Two of a robot's wrist motors drive into a grease-filled gear case, and each needs a ring that centres the motor and keeps grease out of it. That makes 1,000 rings a year.

Measure from the motor's flange face toward the gears. The motor has a pilot of 95 mm, 3 mm long. The case plate has a bore of 108 mm, 15 mm deep, and the flange closes its mouth. On the motor's shaft sits a gear hub of 35 mm, turning at up to 3,800 rpm, which runs in a bought lip seal of 35 x 52 x 7 mm. The gear beyond it measures up to 104 mm across, and must come out through the plate's bore together with the motor. Grease must not creep round the outside of the ring either.

A gear of 104 mm can't pass a seal fixed in the plate, so the seal has to leave with the motor. I make the ring fill the 108 mm bore: 107.94 mm outside and 15 mm long, so the flange holds it without a screw of its own.

Everything is concentric, so it is turned, in aluminium 6061-T6. From the motor side there is first a recess of 95 mm, 4 mm deep, which takes the 3 mm pilot with room to spare. Then comes the 52 mm seal seat, 8 mm deep with a lead-in chamfer. A lip with a 44 mm hole stops the seal and clears the 35 mm hub by 4.5 mm all round.

Outside, a groove 4 mm wide and 2.5 deep takes an O-ring of 3 mm cord, squeezed by 0.5 mm. I centre it 9 mm from the flange, over the thick part of the ring and not over the thin wall round the pilot.

CAD program (CadQuery, mm):

```python
"""Seal carrier."""

import cadquery as cq

LEAD_IN = 0.8
PLAY = 0.06  # off the diameter of a pilot or a running shaft
WRIST_MOTOR_PILOT = 95
MOTOR_SHOULDER = 4  # from the flange to the shaft's shoulder
SEALS = {"Wrist pinion seal": (35, 52, 7)}
CORD_GROOVE = (4, 2.5)
CARRIER_D = 108
CARRIER_T = 15
CARRIER_CORD = 9

carrier = (
    cq.Workplane("XY")
    .circle((CARRIER_D - PLAY) / 2)
    .extrude(CARRIER_T)
    .faces("<Z").workplane(origin=(0, 0, 0))
    .hole(WRIST_MOTOR_PILOT, MOTOR_SHOULDER)
    .faces("<Z").workplane(origin=(0, 0, 0))
    .hole(SEALS["Wrist pinion seal"][1], 12)
    .faces("<Z").workplane(origin=(0, 0, 0))
    .hole(44)
)
carrier = carrier.faces("<Z or >Z").edges().chamfer(0.5)
carrier = (
    carrier.faces("|Z").faces(">Z[1]")
    .edges(cq.selectors.RadiusNthSelector(0))
    .chamfer(LEAD_IN)
)

groove = (
    cq.Workplane("XY", origin=(0, 0, CARRIER_CORD - CORD_GROOVE[0] / 2))
    .circle(CARRIER_D / 2)
    .circle(CARRIER_D / 2 - CORD_GROOVE[1])
    .extrude(CORD_GROOVE[0])
)

result = carrier.cut(groove)
```
